We need the large gear that swings a pair of climbing arms on a tracked robot, 80 a year. It bolts to a slip clutch that lets go at 280 N m.

Measure from the clutch's flange face. The flange is 80 mm across and 16 thick, with six 6.6 mm holes on a 58 mm circle. Its spigot, 43.96 mm in diameter, reaches 16 mm into the gear. Behind the spigot, from 17.5 to 21.5 mm, sits an 84 mm disc on the clutch's hub, with a 1.5 mm code ring on its far face. It turns against the gear whenever the clutch slips.

The pinion has 17 teeth of module 2.5, and its axis is 73.75 mm away. Its teeth run from 1.5 mm in front of the flange face to 25 mm behind it. The hull floor lies 59 mm below the gear's axis. The drive is indoors in a sealed hull, greased, slow, and reverses under load.

The centre distance fixes the count: 2 × 73.75 / 2.5 − 17 = 42 teeth. The outside is then 110 mm, which clears the floor by 4 mm.

At clutch slip the tooth force is 280 / 0.0525 = 5,330 N. With a 22 mm face the root stress is 5,330 / (22 × 2.5 × 0.39) = 250 MPa. That calls for steel, so I use heat-treated 42CrMo4 bar, turned and then hobbed. The face stays inside the pinion's width. I thin the teeth by 0.15 mm, so that the mesh keeps some backlash and can't bind.

A 44 mm bore centres the gear on the spigot. Six M6 threads run right through the web, so the clutch screws enter from the flange side and no nuts are needed. An 88 mm recess, 5.5 mm deep, takes the disc with 2 mm of air round it and 1 mm behind it. It leaves 5.4 mm of rim under the tooth roots.

The model, in FreeCAD:

```python
"""Flipper gear. The clutch's flange face is z = 72, and the gear reaches from there down to z = 50."""

import math
import FreeCAD as App
import Part
from FreeCAD import Vector


def polar(radius, angle, z=0):
    return Vector(radius * math.cos(math.radians(angle)), radius * math.sin(math.radians(angle)), z)


def bolt_circle(diameter, count, z=0):
    return [polar(diameter / 2, 360 * k / count, z) for k in range(count)]


LEAD_IN = 0.5
FLIPPER_MODULE, FLIPPER_GEARS, FLIPPER_BACKLASH = 2.5, (42, 17), 0.15  # the gear runs 4 over the floor
CLUTCH_SCREWS = bolt_circle(58, 6, 55.5)
TIP = FLIPPER_MODULE * (FLIPPER_GEARS[0] + 2) / 2

# The turned profile (radius, z); its outer chamfers run on 1 past the tooth tips
FLIPPER_GEAR = [
    (TIP - LEAD_IN, 50),
    (TIP + 1, 50 + LEAD_IN + 1),
    (TIP + 1, 72 - LEAD_IN - 1),
    (TIP - LEAD_IN, 72),
    (22 + LEAD_IN, 72),
    (22, 72 - LEAD_IN),
    (22, 55.5 + LEAD_IN),
    (22 + LEAD_IN, 55.5),
    (44, 55.5),
    (44, 50 + LEAD_IN),
    (44 + LEAD_IN, 50),
]


def gear(module, teeth, backlash, z):
    """Involute teeth of 20 degrees, one of them on the x axis."""
    r = module * teeth / 2
    base, root, tip = r * math.cos(math.radians(20)), r - 1.25 * module, r + module

    def involute(radius):
        a = math.acos(min(base / radius, 1))
        return math.tan(a) - a

    def half(radius):
        return math.degrees((math.pi * module / 2 - backlash) / (2 * r) + involute(r) - involute(radius))

    flank, flanks = (root, r, tip), []
    for k in range(teeth):
        a = 360 * k / teeth
        flanks.append([polar(q, a - half(q), z) for q in flank])
        flanks.append([polar(q, a + half(q), z) for q in flank[::-1]])

    edges = []
    for here, after in zip(flanks, flanks[1:] + flanks[:1]):
        edges.append(Part.Arc(*here).toShape())
        edges.append(Part.LineSegment(here[-1], after[0]).toShape())
    return Part.Face(Part.Wire(edges))


def turned(profile):
    points = [Vector(x, 0, z) for x, z in profile]
    face = Part.Face(Part.makePolygon(points + points[:1]))
    return face.revolve(Vector(0, 0, 0), Vector(0, 0, 1), 360)


piece = turned(FLIPPER_GEAR)
teeth = gear(FLIPPER_MODULE, FLIPPER_GEARS[0], FLIPPER_BACKLASH, 48).extrude(Vector(0, 0, 74 - 48))
piece = piece.common(teeth)
piece = piece.cut([Part.makeCylinder(6 / 2, 72 - 55.5, p) for p in CLUTCH_SCREWS])

result = piece
Part.show(result)
```
